- Links a stud on the shin of an artificial leg to a thigh cuff above, and keeps the leg on. One sits on each side of the knee.
- Datum: the lower pivot, a 4 mm stud. The upper pivot, a 4 mm rivet, is 59 mm above it.
- At the upper pivot the strap's inner face must lie 17 mm further out than at the lower one, to pass outside the cuff.
- It swings back by 90 degrees as the knee bends.
- One strap may have to take the whole 150 N when the foot is pulled out of mud.
- The fitter must be able to shorten it by about 25 mm.
- A 1 mm facing is sewn on its outside.
- 32,000 a year; sweat and water.

Leather swivels quietly on a rivet, takes a set when bent and can be punched again at a bench. The strap is cut flat from 2 mm hide, 24 mm wide and about 87 mm long, with full round ends that turn without catching.

With a 4.2 mm hole, 19.8 × 2 mm is left to carry the pull: 150 / 39.6 = 3.8 MPa, without help from the facing.

The 17 mm offset is made by two opposite bends of 28 degrees with a straight slope between. Their radius is 14 mm midway through strap and facing together, which gives the strap itself a mean radius of 14.5 mm at the lower bend and 13.5 mm at the upper. Both ends then lie parallel and sit flat under their rivet heads. The end holes are 12 mm from the tips. A third hole, 24 mm along the leather from the upper one, gives the shorter setting. It lies on the slope, so the strap is bent anew there when it is used.

The part in FreeCAD (millimetres):

```python
"""Side strap. The origin is its lower tip, on the inner face: X runs up the strap, with the lower pivot at X = 12, and Z points outward."""

import math
import FreeCAD as App
import Part
from FreeCAD import Vector

KNEE_Z = 466
BAND_Z = 407
LINING, FACE = (0, 2, 0), (2, 1, 1)  # lift, thickness, margin: a black face is sewn on a pale lining, which shows round it
LEATHER = LINING[1] + FACE[1]
RIVET_HOLE = 4.2
STRAP_WIDTH, STRAP_STAND_OFF, STRAP_LEAD = 24, 17, 8
STRAP_SPARE = 24  # from the knee rivet to a spare hole, which shortens the strap
STRAP_JOGGLE = (28, 14)  # angle and radius


def length_of(leg, depth):
    """In the flat of the layer at that depth."""
    if not isinstance(leg, tuple):
        return leg
    return math.radians(abs(leg[1])) * (leg[0] - math.copysign(depth, leg[1]))


def joggle(step, angle, radius, thickness=LEATHER):
    """The three legs that set a strap outward by step, and how far they run."""
    slant = math.radians(angle)
    straight = (step - 2 * radius * (1 - math.cos(slant))) / math.sin(slant)
    return [(radius + thickness / 2, angle), straight, (radius - thickness / 2, -angle)], 2 * radius * math.sin(slant) + straight * math.cos(slant)


STRAP_STEP, STRAP_RUN = joggle(STRAP_STAND_OFF, *STRAP_JOGGLE)
STRAP = [STRAP_WIDTH / 2 + STRAP_LEAD, *STRAP_STEP, KNEE_Z - BAND_Z - STRAP_LEAD - STRAP_RUN + STRAP_WIDTH / 2]
STRAP_END = STRAP[0] + STRAP_RUN + STRAP[-1]
SLANT = math.radians(STRAP_JOGGLE[0])


def lower_bend(height, angle, y=0):
    """The point of the lower bend at that height above the inner face."""
    centre, radius = STRAP[1][0], STRAP[1][0] - height
    return Vector(STRAP[0] + radius * math.sin(angle), y, centre - radius * math.cos(angle))


def upper_bend(height, angle, y=0):
    """The point of the upper bend at that height above the inner face."""
    centre, radius = STRAP_STAND_OFF - STRAP[3][0], STRAP[3][0] + height
    return Vector(STRAP[0] + STRAP_RUN - radius * math.sin(angle), y, centre + radius * math.cos(angle))


def side_line(height, y):
    """The side view of the layer at that height, a little longer than the strap, with its two ends."""
    start = Vector(-1, y, height)
    end = Vector(STRAP_END + 1, y, STRAP_STAND_OFF + height)
    a, b, c = (lower_bend(height, SLANT * share, y) for share in (0, 0.5, 1))
    d, e, f = (upper_bend(height, SLANT * share, y) for share in (1, 0.5, 0))
    edges = [
        Part.LineSegment(start, a).toShape(),
        Part.Arc(a, b, c).toShape(),
        Part.LineSegment(c, d).toShape(),
        Part.Arc(d, e, f).toShape(),
        Part.LineSegment(f, end).toShape(),
    ]
    return edges, start, end


lift, thickness, margin = LINING

# The bent sheet, wider than the strap
inner, inner_start, inner_end = side_line(lift, -STRAP_WIDTH)
outer, outer_start, outer_end = side_line(lift + thickness, -STRAP_WIDTH)
edges = inner + [Part.LineSegment(inner_end, outer_end).toShape()] + outer[::-1] + [Part.LineSegment(outer_start, inner_start).toShape()]
sheet = Part.Face(Part.Wire(edges)).extrude(Vector(0, 2 * STRAP_WIDTH, 0))

# The outline with its round ends
r = STRAP_WIDTH / 2 - margin
x1, x2 = STRAP_WIDTH / 2, STRAP_END - STRAP_WIDTH / 2
height = STRAP_STAND_OFF + LEATHER + 2
outline = Part.Wire([
    Part.LineSegment(Vector(x1, -r, -1), Vector(x2, -r, -1)).toShape(),
    Part.Arc(Vector(x2, -r, -1), Vector(x2 + r, 0, -1), Vector(x2, r, -1)).toShape(),
    Part.LineSegment(Vector(x2, r, -1), Vector(x1, r, -1)).toShape(),
    Part.Arc(Vector(x1, r, -1), Vector(x1 - r, 0, -1), Vector(x1, -r, -1)).toShape(),
])
strap = sheet.common(Part.Face(outline).extrude(Vector(0, 0, height)))

# Rivet holes; the spare one lies on the slope, measured along the flat
back = STRAP_WIDTH / 2 + STRAP_SPARE - sum(length_of(leg, lift + thickness / 2) for leg in STRAP[3:])
up_slope = Vector(math.cos(SLANT), 0, math.sin(SLANT))
outward = Vector(-math.sin(SLANT), 0, math.cos(SLANT))
spare = upper_bend(0, SLANT) - up_slope * back
holes = [
    Part.makeCylinder(RIVET_HOLE / 2, height, Vector(x1, 0, -1)),
    Part.makeCylinder(RIVET_HOLE / 2, LEATHER + 2, spare - outward, outward),
    Part.makeCylinder(RIVET_HOLE / 2, height, Vector(x2, 0, -1)),
]
for hole in holes:
    strap = strap.cut(hole)

result = strap.removeSplitter()
Part.show(result)
```
